A 6 kg battery slides by hand into an aircraft's cage, on rails at its four long edges. The pack is an aluminium extrusion, 137 mm wide and 95 mm high. Along each edge it has a runner, which is flat from 56.5 to 66 mm from the centre plane. The cage's floor and roof are 107 mm apart, its side posts 142 mm apart, and it is 242 mm long. Screws come through floor and roof 63.5 mm from the centre plane, at mid-length and 102 mm to each side of it. The pack must go in without aim, and neither jam nor rattle much. A hard landing presses it onto each lower rail with 1.1 kN. Sand and rain get in. One rail should fit all four places; that makes 1,200 a year.

Floor to roof leaves 12 mm beyond the pack's height. I give each rail 5.5 mm and keep 1 mm as play, which covers the extrusion's tolerance. Sideways, a lip 1.8 mm thick and 9.5 mm high stands against the post and also leaves 1 mm in all.

Acetal slides dry on anodised aluminium and doesn't swell in rain. The runner bears on a band about 8 mm wide and 220 mm long, so 1.1 kN makes only 0.6 MPa.

The rail is 236 mm long. At both ends its top slopes down 3 mm over 10 mm, and the lip opens by 0.8 mm, to lead the pack in. The slope runs right out to the lip, which is 69.8 mm from the centre plane at the ends. A slope that stopped at 69 mm, where the lip stands along the rest of the rail, would leave a blunt step at each end, 0.8 mm wide and 3 mm high, and a pack that comes in low and to one side would catch on it. With both ends alike, one rail fits all four places. I mill it from sheet. Three 4 mm holes take melted-in brass inserts for the screws, since threads in acetal would wear.

The part in CadQuery (millimetres):

```python
"""Battery rail."""

import cadquery as cq

CAGE_Y = 121
POST_IN = 71
POST_HALF = 19
POST_Y = CAGE_Y - POST_HALF
RAIL_X, RAIL_IN, RAIL_T, RAIL_LIP, RAIL_LIP_H, RAIL_HALF, RAIL_LEAD = 63.5, 58, 5.5, 69, 9.5, 118, 2  # 1 mm of play each way takes an EN 12020-2 extrusion
RAIL_RAMP = (10, 3)
RAIL_OUT, RAIL_SCREW_Y = POST_IN - 0.2, (-POST_Y, 0, POST_Y)
INSERT_D = 4


def make_rail():
    """The lower right rail, on z = 0."""
    side = [(-RAIL_HALF, 0), (RAIL_HALF, 0), (RAIL_HALF, RAIL_T - RAIL_RAMP[1]), (RAIL_HALF - RAIL_RAMP[0], RAIL_T),
            (RAIL_RAMP[0] - RAIL_HALF, RAIL_T), (-RAIL_HALF, RAIL_T - RAIL_RAMP[1])]
    lip = [(RAIL_OUT, -RAIL_HALF), (RAIL_OUT - 1, -RAIL_HALF), (RAIL_LIP, 3 * RAIL_LEAD - RAIL_HALF), (RAIL_LIP, RAIL_HALF - 3 * RAIL_LEAD), (RAIL_OUT - 1, RAIL_HALF),
           (RAIL_OUT, RAIL_HALF)]
    screws = cq.Workplane("XY").pushPoints([(RAIL_X, y) for y in RAIL_SCREW_Y]).circle(INSERT_D / 2).extrude(RAIL_T)
    return (
        cq.Workplane("YZ")
        .workplane(offset=RAIL_IN)
        .polyline(side)
        .close()
        .extrude(RAIL_OUT - RAIL_IN)
        .union(cq.Workplane("XY").polyline(lip).close().extrude(RAIL_LIP_H))  # after the ramps, so that they run right out to it
        .cut(screws)
    )


result = make_rail()
```
